Two cable receptacles have to be mounted on top of a motor, facing its shaft end, in a housing that is wired on the bench and then screwed down; 8,000 a year. Take the middle of the block's front face, at its underside, as the datum. The motor's top surface lies 1 mm below and continues forward under the plugs; that gap holds a sponge gasket. Each receptacle has a 31 mm square flange with M3 holes 24.5 mm apart and a tail 21 mm across and 10 long. Its plug has a coupling ring 34.3 mm across that is turned by hand. Fourteen leads of 1 to 3 mm leave the tails, turn down and pass a window of 48 x 17 mm, centred 20.5 mm behind the front face. M3 threads in the motor lie at 4.5 mm behind the face on the centre line, and at 29 mm, 32 to each side. The block must be earthed and keep dust out.

A hollow box open at the bottom suits die casting in A380, with one slide for the front face and its two bores.

The receptacles stand 19.25 mm to each side, so 38.5 - 34.3 = 4.2 mm remains between coupling rings. They stand 16.7 mm up. With the 1 mm gap, a ring clears the motor by 0.55 mm, which keeps the block low.

The front wall is 10 mm thick, so the eight M3 threads, 6.2 mm deep, have metal behind them. The rear wall is about 2.5 mm thick, the roof 2.5 mm where it is level and 2.2 mm where it slopes, the sides 2 to 3.5 mm. Behind the tails the leads need less room, so the roof and sides fall away to the rear.

The front fixing screw lies between the receptacles. A channel 6.8 mm wide lets its 5.7 mm head and the driver down to the 3 mm foot. Under each of the three screws a pad stands 1 mm proud. The pads set the gasket's gap and make the earth contact, metal to metal.

CAD program (build123d, mm):

```python
"""Connector block. The origin is the middle of the front face, at its underside; Y is up, Z runs toward the rear and X across."""

import functools
import math
from build123d import *

DRAFT = 1.5
CORE_DRAFT = 3
PITCH = {3: 0.5, 4: 0.7, 5: 0.8, 6: 1, 10: 1.5}
TAP_DRILL = {3: 2.5, 4: 3.3, 5: 4.2, 6: 5, 10: 8.5}
CLEAR = {3: 3.4, 4: 4.5, 5: 5.5, 6: 6.6}
GASKET_GAP = 1
STOP_R = 3.1
FOOT_W, FOOT_L, FOOT_T = 72, 34, 3
BLOCK_W, BLOCK_H, BLOCK_L, BLOCK_KNEE, BLOCK_REAR_W, BLOCK_REAR_H = 71, 32.3, 33, 14, 46, 22.5
BLOCK_DRAFT, BLOCK_EDGE_R = 1, 2.5
BLOCK_WALL, BLOCK_FRONT_T, BLOCK_ROOM_W = 2.5, 10, 64
CHANNEL_W = 6.8
BLOCK_SCREWS = [(0, 4.5), (-32, 29), (32, 29)]
SOCKET_X, SOCKET_Y, SOCKET_BORE_D, SOCKET_THREAD = 19.25, 16.7, 21.5, 6.2  # a plug's coupling ring of 34.3 clears the motor's top by 0.55
SOCKET_HOLES = 24.5


def tan(degrees):
    return math.tan(math.radians(degrees))


def twofold(half):
    """The corners (x, y, ...) of the right half, and their mirror image."""
    return [*half, *[(-x, y, *rest) for x, y, *rest in reversed(half)]]


def fourfold(quarter):
    """The corners of the first quadrant, mirrored all round."""
    upper = twofold(quarter)
    return [*upper, *[(x, -y, *rest) for x, y, *rest in reversed(upper)]]


SOCKET_CORNERS = fourfold([(SOCKET_HOLES / 2, SOCKET_HOLES / 2)])
SOCKET_SCREWS = [(side * SOCKET_X + x, SOCKET_Y + y) for side in (1, -1) for x, y in SOCKET_CORNERS]


def outline(corners):
    """A closed sketch through corners (x, y) or (x, y, radius)."""
    with BuildSketch() as sketch:
        Polygon(*[corner[:2] for corner in corners], align=None)
        for x, y, *radius in corners:
            if radius and radius[0]:
                fillet(sketch.vertices().sort_by_distance((x, y, 0))[0], radius[0])
    return sketch.sketch


def section(corners):
    """A half section through corners (r, z) or (r, z, radius), to be revolved about Z."""
    return Plane.XZ * outline(corners)


def drill_depth(d, thread):
    """How deep the full tap drill goes under a blind thread."""
    return thread + 2 * PITCH[d]


@functools.cache
def blind_hole(d, depth):
    """What a 118 degree drill takes, from z = 0 down."""
    with BuildPart() as hole:
        revolve(section([(0, 0), (d / 2, 0), (d / 2, -depth), (0, -depth - d / 2 / tan(59))]), Axis.Z)
    return hole.part


@functools.cache
def tapped_hole(d, thread):
    with BuildPart() as hole:
        Cylinder(d / 2, thread, align=(Align.CENTER, Align.CENTER, Align.MAX))
        add(blind_hole(TAP_DRILL[d], drill_depth(d, thread)))
    return hole.part


FOOT_PLANE = Plane((0, 0, 0), x_dir=(-1, 0, 0), z_dir=(0, 1, 0))  # its y runs toward the rear


def block_roof(drop):
    """All that lies above the roof, let down by drop."""
    slope = (BLOCK_H - BLOCK_REAR_H) / (BLOCK_L - BLOCK_KNEE)
    top, far = BLOCK_H - drop, 2 * BLOCK_L
    side = outline([(-far, top), (BLOCK_KNEE, top, 3), (far, top - slope * (far - BLOCK_KNEE)), (far, 2 * BLOCK_H), (-far, 2 * BLOCK_H)])
    with BuildPart() as above:
        extrude(Plane.ZY * side, FOOT_W, both=True)
    return above.part


@functools.cache
def block_room():
    """The hollow of the block, open below"""
    half, rear, end = BLOCK_ROOM_W / 2, BLOCK_REAR_W / 2 - 1.3, BLOCK_L - BLOCK_WALL
    plan = [(half, BLOCK_FRONT_T, 1.2), (half, BLOCK_KNEE + 1.5, 2), (rear, end, 2)]
    with BuildPart() as room:
        extrude(FOOT_PLANE * outline(twofold(plan)), BLOCK_H, dir=(0, 1, 0), taper=DRAFT)
        add(block_roof(BLOCK_WALL), mode=Mode.SUBTRACT)
    return room.part


@functools.cache
def block_outside():
    plan = [(BLOCK_W / 2, -2, 0), (BLOCK_W / 2, BLOCK_KNEE, 4), (BLOCK_REAR_W / 2, BLOCK_L, 4)]
    with BuildPart() as block:
        extrude(FOOT_PLANE * outline(twofold(plan)), BLOCK_H + 1, dir=(0, 1, 0), taper=BLOCK_DRAFT)
        add(block_roof(0), mode=Mode.SUBTRACT)
        walls = block.faces().filter_by(lambda face: abs(face.normal_at().Y) < 0.1 and face.center().Z > 0)
        fillet(walls.edges().filter_by(lambda edge: edge.bounding_box().min.Y > BLOCK_H / 2), BLOCK_EDGE_R)
        with BuildSketch(FOOT_PLANE):
            with Locations((0, FOOT_L)):
                RectangleRounded(FOOT_W, 2 * FOOT_L, 3, align=(Align.CENTER, Align.MAX))
        extrude(amount=FOOT_T, taper=DRAFT)
        split(bisect_by=Plane.XY, keep=Keep.TOP)
        # stops under the screws
        with BuildSketch(FOOT_PLANE):
            with Locations(*BLOCK_SCREWS):
                Circle(STOP_R)
        extrude(amount=-GASKET_GAP, taper=CORE_DRAFT)
        # the channel down to the front screw
        with BuildSketch(FOOT_PLANE.offset(FOOT_T)):
            SlotCenterPoint((0, 0), BLOCK_SCREWS[0], CHANNEL_W)
        extrude(amount=BLOCK_H, taper=-BLOCK_DRAFT, mode=Mode.SUBTRACT)
    return block.part


def socket_cores():
    """The two bores behind the receptacles"""
    with BuildPart() as cores:
        with Locations((SOCKET_X, SOCKET_Y), (-SOCKET_X, SOCKET_Y)):
            Cone(SOCKET_BORE_D / 2 + 0.5, SOCKET_BORE_D / 2, BLOCK_FRONT_T + 2, rotation=(0, 0, 90), align=(Align.CENTER, Align.CENTER, Align.MIN))
    return cores.part


def connector_block_casting():
    with BuildPart() as block:
        add(block_outside())
        add([block_room(), socket_cores()], mode=Mode.SUBTRACT)
    return block.part


with BuildPart() as block:
    add(connector_block_casting())
    with Locations(*[Location((x, y, 0), (180, 0, 0)) for x, y in SOCKET_SCREWS]):
        add(tapped_hole(3, SOCKET_THREAD), mode=Mode.SUBTRACT)
    with BuildSketch(FOOT_PLANE):
        with Locations(*BLOCK_SCREWS):
            Circle(CLEAR[3] / 2)
    extrude(amount=FOOT_T, both=True, mode=Mode.SUBTRACT)

result = block.part
```
